At each end of an air-driven pump an arm passes the motion of a central shaft to two rods. Datums are the shaft's axis and the arm's inner face. The shaft has an 18 mm shoulder at that face and an M12 thread beyond, with a 2.5 mm washer and 10.8 mm nut. The rods' 13.9 mm ends meet the face 103 above and below, each held by an M8 screw. A switch trigger with an M6 x 1 thread and lock nut sits 51.3 above the axis at the right end, 30.7 at the left.

Each reversal puts up to 4.6 kN between shaft and rods, 80 times a minute. The stop is a 42 mm hub that meets the inner face with 6.9 kN. The box leaves 51 mm of width and 116 above and below, and at full travel a cover comes to 31.5 from the inner face, 28 at the rods. There are acid fumes; 1,200 a year.

Half the load acts 103 mm from the shaft, so bending peaks at the middle: 2,300 x 103 = 237,000 N·mm. The arm is therefore widest there, 48 mm, and tapers to 20 mm at the rods. In 20 mm plate the section through the shaft hole has a modulus of about 1,790 mm³, so it sees 132 MPa before stress concentration. That leaves little in hand for fatigue and must be tested.

On a full 20 mm seat, washer and nut would reach 33.3 mm and hit the cover. A well 5 mm deep brings them down to 28.3. The rods' screws and the trigger's nut have 16 mm wells of the same depth.

Both trigger positions are tapped in every arm, so one part serves both ends. The outline is flat, so it is laser cut from 430 stainless, then drilled, counterbored and tapped on the mill, tumbled and passivated.

The part in build123d (millimetres):

```python
"""Cross arm."""

from build123d import *

RIGHT, LEFT = 1, -1
SENSOR_UP = 41
LINK_UP = 103
ARM_T = 20
ARM_MID_R = 24
ARM_END_R = 10
ARM_BORE = 12.5
ARM_HOLE = 9
ARM_SEAT, ARM_MID_WELL, ARM_WELL = 15, 26, 16  # nuts and screw heads are sunk in the arm, to clear the cover
TARGET_THREAD = 6
TARGET_OFF = 10.3  # from SENSOR_UP to each trigger's hole, one above it and one below
LINKS = [(0, LINK_UP), (0, -LINK_UP)]
TARGETS = [(0, SENSOR_UP + side * TARGET_OFF) for side in (RIGHT, LEFT)]  # the trigger's hole at the right end, then at the left


def arm_tangents():
    """Where a flank of the arm touches its middle and its end."""
    rise = (ARM_MID_R - ARM_END_R) / LINK_UP
    run = (1 - rise**2) ** 0.5
    return (ARM_MID_R * run, ARM_MID_R * rise), (ARM_END_R * run, LINK_UP + ARM_END_R * rise)


(x0, y0), (x1, y1) = arm_tangents()
with BuildPart() as arm:
    with BuildSketch():
        with BuildLine():
            RadiusArc((ARM_MID_R, 0), (x0, y0), -ARM_MID_R)
            Line((x0, y0), (x1, y1))
            RadiusArc((x1, y1), (0, LINK_UP + ARM_END_R), -ARM_END_R)
            mirror(about=Plane.YZ)
            mirror(about=Plane.XZ)
        make_face()
        Circle(ARM_BORE / 2, mode=Mode.SUBTRACT)
        with Locations(*LINKS):
            Circle(ARM_HOLE / 2, mode=Mode.SUBTRACT)
        with Locations(*TARGETS):
            Circle(TARGET_THREAD / 2, mode=Mode.SUBTRACT)
    extrude(amount=ARM_T, dir=(0, 0, 1))
    with BuildSketch(Plane.XY.offset(ARM_SEAT)):
        Circle(ARM_MID_WELL / 2)
        with Locations(*LINKS, *TARGETS):
            Circle(ARM_WELL / 2)
    extrude(amount=ARM_T - ARM_SEAT, mode=Mode.SUBTRACT)

result = arm.part
```
